Grooved rollers run on a 6 mm hardened steel rod at up to 750 mm/s, and something must wipe dust off the rod and keep it oiled. Taking the rod's middle as datum, the rail that holds it ends 1.5 mm outward, and only the rod beyond that is free to touch. A pocket 12.2 mm wide, 15.2 mm high and 1.6 mm deep, with corners of 2.1 mm radius, travels with the carriage; its centre lies 8 mm outward and 2.5 mm above the rod, and a flat metal face covers its upper 4 mm. The wiper should drag lightly and be replaceable by hand. 4,800 are needed a year.

Felt does both jobs: it catches dust, and soaked in oil it feeds a film to the rod for a long time. It is cut from 2 mm strip on a steel-rule die, which costs little and gives the whole outline in one stroke.

The pad is 12 × 15 mm, 0.1 mm smaller than its pocket all round, so it drops in. At 2 mm thick it stands 0.4 mm out of the pocket, and the metal face pinches its upper end, which holds it without glue.

Its inner edge lies 2 mm from the rod's middle, 0.5 mm clear of the rail. A shallow hollow of 2.7 mm radius faces the rod, whose radius is 3 mm, so the felt is pressed back by 0.3 mm. That keeps contact as it wears and adds little drag.

CAD program (CadQuery, mm):

```python
"""Felt wiper."""

import cadquery as cq

ROD_D = 6
FELT_W, FELT_H, FELT_T, FELT_R = 12, 15, 2, 2  # an oiled felt, in a pocket that travels with the carriage, wipes the rod
FELT_AT, FELT_PRESS = (8, 2.5), 0.3  # its middle, from the rod's; how far the rod presses it back


def felt_outline():
    """About the rod's middle."""
    return (
        cq.Sketch()
        .push([FELT_AT])
        .rect(FELT_W, FELT_H)
        .reset()
        .vertices()
        .fillet(FELT_R)
        .reset()
        .circle(ROD_D / 2 - FELT_PRESS, mode="s")
    )


result = cq.Workplane("XY").placeSketch(felt_outline()).extrude(FELT_T / 2, both=True)
```
